Copper clippings fall on the slides of our bench robot's two tables. Design the lid that keeps them off the rails and belt; 400 a year.

The slide's bed is 520 mm long and 86 mm wide. Take x from its centreline and z from the floor of its belt channel. The bed's side walls end at z = 16.5. A moving saddle fills the width up to z = 22.5, then passes outside x = ±44 and rises to a table whose underside is at z = 30. The lid must stay between the two along the whole length, without touching either. Fixed parts near the ends of the slide reach z = 25.3 within x = ±30.

Only the end plates can hold the lid. They have 3.4 mm holes at x = ±40, z = 26.2 for M3 screws. It carries only its own weight; the operator is told not to lean on it.

Held only at its ends, the lid has to span 520 mm in the 7.5 mm between saddle and table. I extrude it in 6063, saw it to length and tap the ends, so it needs no brackets.

The web is 2 mm thick with its top at z = 29, 1 mm under the table and 1.7 mm above the highest fixed part. Along each edge runs a bead 6 mm wide and 5.5 mm deep. It ends 1 mm above the saddle and holds the M3 end threads, 7.5 mm deep.

The beads also stiffen the lid. A plain 2 mm strip would sag 1.1 mm under its own weight; with the beads (355 mm⁴) it sags 0.2 mm. A push of 10 N in the middle still bends it 10 × 520³ / (48 × 69 000 × 355) = 1.2 mm, on to the saddle. That is the price of the low height, and why nobody may lean on it.

The part in CadQuery (millimetres):

```python
"""Y cover."""

import cadquery as cq


def pm(half, middle=0):
    """Two places, one to each side of a middle."""
    return (middle - half, middle + half)


PITCH = {2.5: 0.45, 3: 0.5, 4: 0.7, 5: 0.8, 6: 1, 8: 1.25}
BASE_DEPTH = 520
BED_HALF = 43
Y_COVER_Z, Y_COVER_T, Y_COVER_BEAD, Y_COVER_PORT = 29, 2, 5.5, (40, 26.2)


def tap(m, depth):
    """Blind threads, with the core hole two pitches deeper."""
    core = m - PITCH[m]
    core_depth = depth + 2 * PITCH[m]
    return (
        cq.Workplane("XY")
        .polyline([
            (0, 0),
            (m / 2, 0),
            (m / 2, depth),
            (core / 2, depth),
            (core / 2, core_depth),
            (0, core_depth + 0.3 * core),
        ])
        .close()
        .revolve(360, (0, 0), (0, 1))
    )


def symmetric(half):
    """The corners of a whole outline from those of its right half."""
    return [*half, *((-x, z) for x, z in reversed(half))]


def make_y_cover():
    bead, under = Y_COVER_Z - Y_COVER_BEAD, Y_COVER_Z - Y_COVER_T
    cover = (
        cq.Workplane("XZ")
        .polyline(symmetric([(BED_HALF, Y_COVER_Z), (BED_HALF, bead), (BED_HALF - 6, bead), (BED_HALF - 6, under)]))
        .close()
        .extrude(-BASE_DEPTH)
        .edges("|Y and (not >Z)")
        .fillet(0.6)
        .edges("|Y and >Z")
        .fillet(1.5)
    )
    for x in pm(Y_COVER_PORT[0]):
        front = tap(3, 7.5).translate((x, 0, Y_COVER_PORT[1]))
        rear = front.mirror("XZ", (0, BASE_DEPTH / 2, 0))
        cover = cover.cut(front).cut(rear)
    return cover


result = make_y_cover()
```
